Drive the turning deck's gear ring from its gearmotor. The ring has 126 outside teeth, module 2.5, 20°. The deck needs 90 N m continuously and 180°/s when empty; short peaks reach 250 N m. The gearmotor gives 16.6 N m rated at up to 200 rpm. Its axis may be placed from 180 to 190 from the ring's.

Measured from the shoulder of the gearmotor's shaft, the ring's teeth run from 6 to 28. The shaft is 16 across and ends at 28, with a key of 5 x 5 x 22 and an M6 thread in its end. Around the shoulder, a fixed plate lies at +1, with a hole of 50 about the shaft.

The deck starts, stops and reverses all day, greased, under a guard. One per truck, 200 a year.

Torque asks for a ratio of at least 90 / 16.6 = 5.4, and speed for at most 200 / 30 = 6.7. Twenty-one teeth give exactly 6: 99 N m, with no undercut. The axes are then 2.5 x (126 + 21) / 2 = 183.75 apart, within the room given.

At the peak, a tooth takes 250 / 0.1575 = 1.6 kN, which bends its root with about 90 MPa over 22 of width. Wear matters more, since each of these teeth works six times as often as one of the ring's. So it is 16MnCr5, hobbed and case-hardened.

The teeth are 24 wide, from 5 to 29, and overlap the ring's by 1 at both ends. Below them a plain hub of 30 lifts them clear of the plate. The piece ends 1 mm past the shaft, so that a washer on the M6 thread clamps it to the shoulder.

The bore is ground after hardening; the keyway is broached before.

CAD program (build123d, mm):

```python
"""Pinion."""

from math import acos, cos, hypot, pi, radians, sin, tan
from build123d import *

SMALL = dict(square=60, pilot=50, pcd=70, bolt=5, shaft=14, reach=30, length=140)  # 400 W servo
TURN_GEAR = dict(motor=SMALL, flange=62, pilot=50, nose=5, pcd=70, bolt=5, head=60, drop=95, arm=55, spin=0, shaft=16, collar=7, end=35, key=5)
MODULE = 2.5
PINION_TEETH = 21
BACKLASH = 0.15
PINION_FACE = 24
PINION_HUB = 30
PINION_L = 29
UP = (Align.CENTER, Align.CENTER, Align.MIN)
CUT = Mode.SUBTRACT


def boss(d, z0, z1, at=((0, 0),), mode=Mode.ADD, on=Plane.XY):
    with Locations(*[on.location * Pos(x, y, z0) for x, y in at]):
        Cylinder(d / 2, z1 - z0, align=UP, mode=mode)


def drill(d, z0, z1, at=((0, 0),), on=Plane.XY):
    boss(d, z0, z1, at, CUT, on)


def block(x0, x1, y0, y1, z0, z1, mode=Mode.ADD):
    with Locations(((x0 + x1) / 2, (y0 + y1) / 2, z0)):
        Box(x1 - x0, y1 - y0, z1 - z0, align=UP, mode=mode)


def rims(part, z, d=None):
    """The round edges about the z axis at that height."""
    found = [e for e in part.edges().filter_by(GeomType.CIRCLE) if abs(e.arc_center.Z - z) < 1e-4 and hypot(e.arc_center.X, e.arc_center.Y) < 1e-4]
    return [e for e in found if d is None or abs(2 * e.radius - d) < 1e-3]


def keyway_reach(width, shaft):
    """From the axis to the floor of a hub's DIN 6885 keyway."""
    return shaft / 2 + width / 2 - 0.2


def gear_outline(teeth):
    """Involute teeth of 20 degrees, the first one on +x."""
    pitch = MODULE * teeth / 2
    base, root, tip = pitch * cos(radians(20)), pitch - 1.25 * MODULE, pitch + MODULE
    involute = lambda r: tan(acos(base / r)) - acos(base / r)
    half = lambda r: (pi * MODULE / 2 - BACKLASH) / (2 * pitch) + involute(pitch) - involute(max(r, base))
    spot = lambda r, a: (r * cos(a), r * sin(a))
    start, step = max(root, base), 2 * pi / teeth
    radii = [start + (tip - start) * f for f in (0, 0.15, 0.4, 0.7, 1)]
    edges = []
    for a in [k * step for k in range(teeth)]:
        for side in (-1, 1):
            flank = [spot(r, a + side * half(r)) for r in radii]
            edges += [Edge.make_three_point_arc(*flank[:3]), Edge.make_three_point_arc(*flank[2:])] if root < base else [Edge.make_three_point_arc(*flank[::2])]
            edges += [Edge.make_line(spot(root, a + side * half(root)), flank[0])] if root < base else []
        edges.append(Edge.make_line(spot(tip, a - half(tip)), spot(tip, a + half(tip))))
        edges.append(Edge.make_line(spot(root, a + half(root)), spot(root, a + step - half(root))))
    return Face(Wire(edges))


shaft, key = TURN_GEAR["shaft"], TURN_GEAR["key"]
with BuildPart() as pinion:
    extrude(Pos(Z=PINION_L - PINION_FACE) * gear_outline(PINION_TEETH), amount=PINION_FACE, dir=(0, 0, 1))
    boss(PINION_HUB, 0, PINION_L - PINION_FACE)
    drill(shaft, 0, PINION_L)
    chamfer(rims(pinion, 0) + rims(pinion, PINION_L, shaft), 0.5)
    block(0, keyway_reach(key, shaft), -key / 2, key / 2, 0, PINION_L, CUT)

result = pinion.part
```
